Two of these rails hang under a slide's carriage and run on crossed rollers against longer rails on the frame; we need 600 a year. Take the running face as datum.

The carriage is 348 mm long. It locates the rail's back 17.5 mm from the datum and has six M6 threads, 10.5 mm from it, at 57 mm pitch. The opposite rail is 3 mm away. Between them, 7.5 mm below the carriage's seat, lie rollers of 6 mm diameter and 5.8 mm length, tilted 45 degrees in turn. Their cage is 186 mm long, shifts 75 mm each way and is pushed in from the end. At each end an M4 screw, 10.5 mm from the datum and 7.5 mm below the seat, must hold a small plate. The frame's floor is 19 mm below the seat. When the carriage is stopped, a couple of 73 N m acts along the roller row.

Rollers touch along lines, so the groove has to be hard and exact: O1 tool steel, milled and tapped soft, hardened through, straightened, then ground.

The cage needs 2 x (93 + 75) = 336 mm. I use the carriage's full 348, which leaves 6 at each end for creep. The groove is a right-angled V of depth 6 / √2 - 1.5 = 2.74, so a roller sits centred in the gap. A slot at its root lets the grinding wheel run out. At both ends the V deepens by 0.8 over 4 mm, to lead the rollers in.

The rail is 15 high with the groove at mid-height. Screw heads sink 8 from below and keep 7 of steel under them. The floors of these sinks have a 0.5 radius against cracks in the quench.

The trade-off is the wall between a sink and the root slot, only 1.2 thick. The roller flanks lie above and below the slot.

CAD program (FreeCAD, mm):

```python
"""Short rail, lying along x. Its running face is at y = 0 and looks to -y; the groove is at z = 0, 7.5 below the carriage's seat."""

import math
import FreeCAD as App
import Part
from FreeCAD import Vector

EDGE = 0.5  # broken edges
PITCH = {4: 0.7, 5: 0.8, 6: 1, 8: 1.25}
CLEARANCE = {4: 4.5, 5: 5.5, 6: 6.6, 8: 9}
COUNTERBORE = {5: 9.5, 6: 11}
SCREW = 6  # holds the rail to the carriage
RAIL_W = 17.5
RAIL_H = 15
RAIL_GAP = 3  # between a long and a short rail
ROLLER_D = 6
VEE_DEEP = ROLLER_D / math.sqrt(2) - RAIL_GAP / 2  # 90 degrees
VEE_RELIEF_W, VEE_RELIEF_DEEP = 1.5, 3.8  # run-out for the grinding wheel
VEE_LEAD, VEE_LEAD_L = 0.8, 4  # the groove deepens at each end, to take the cage in
RAIL_PITCH, RAIL_HOLE = 57, 10.5  # screws: apart, and from the rail's face
SHORT_RAIL_SCREWS = 6
SHORT_RAIL_SINK = 8
SINK_R = 0.5  # in the short rail's counterbores, against cracks in the quench
SMALL_SCREW, SMALL_TAP = 4, 9.5
BODY_L = 348
DOWN = Vector(0, 0, -1)
LEFT = Vector(-1, 0, 0)
RIGHT = Vector(1, 0, 0)
SIDES = (-1, 1)


def row(count, pitch):
    """Evenly spaced places about zero."""
    return [(k - (count - 1) / 2) * pitch for k in range(count)]


SHORT_RAIL_YS = row(SHORT_RAIL_SCREWS, RAIL_PITCH)


def drilled(part, place, way, d, depth):
    """A hole from a place on the face that looks that way."""
    return part.cut(Part.makeCylinder(d / 2, depth, place, way * -1))


def tapped(part, place, way, d, depth):
    """A blind thread, with two pitches of core hole under it."""
    part = drilled(part, place, way, d, depth)
    return drilled(part, place, way, d - PITCH[d], depth + 2 * PITCH[d])


def counterbored(part, place, way, screw, sink, through):
    part = drilled(part, place, way, CLEARANCE[screw], through)
    return drilled(part, place, way, COUNTERBORE[screw], sink)


def vee(x, depth):
    return Part.makePolygon([
        Vector(x, 0, -depth),
        Vector(x, depth, 0),
        Vector(x, 0, depth),
        Vector(x, 0, -depth),
    ])


def rail_blank(length):
    top = RAIL_H / 2
    relief = VEE_RELIEF_W / 2
    section = [
        (0, -top + EDGE),
        (EDGE, -top),
        (RAIL_W - EDGE, -top),
        (RAIL_W, -top + EDGE),
        (RAIL_W, top - EDGE),
        (RAIL_W - EDGE, top),
        (EDGE, top),
        (0, top - EDGE),
        (0, VEE_DEEP),
        (VEE_DEEP - relief, relief),
        (VEE_RELIEF_DEEP, relief),
        (VEE_RELIEF_DEEP, -relief),
        (VEE_DEEP - relief, -relief),
        (0, -VEE_DEEP),
    ]
    points = [Vector(-length / 2, y, z) for y, z in section]
    face = Part.Face(Part.makePolygon(points + points[:1]))
    rail = face.extrude(Vector(length, 0, 0))
    for side in SIDES:
        mouth = vee(side * length / 2, VEE_DEEP + VEE_LEAD)
        throat = vee(side * (length / 2 - VEE_LEAD_L), VEE_DEEP)
        rail = rail.cut(Part.makeLoft([mouth, throat], True, True))
    return rail


rail = rail_blank(BODY_L)
for x in SHORT_RAIL_YS:
    rail = counterbored(rail, Vector(x, RAIL_HOLE, -RAIL_H / 2), DOWN, SCREW, SHORT_RAIL_SINK, RAIL_H)
floors = [
    e for e in rail.Edges
    if isinstance(e.Curve, Part.Circle)
    and math.isclose(e.Curve.Radius, COUNTERBORE[SCREW] / 2, abs_tol=1e-5)
    and math.isclose(e.Curve.Center.z, SHORT_RAIL_SINK - RAIL_H / 2, abs_tol=1e-5)
]
rail = rail.makeFillet(SINK_R, floors)
for way in (LEFT, RIGHT):
    rail = tapped(rail, Vector(way.x * BODY_L / 2, RAIL_HOLE, 0), way, SMALL_SCREW, SMALL_TAP)

result = rail
Part.show(result)
```
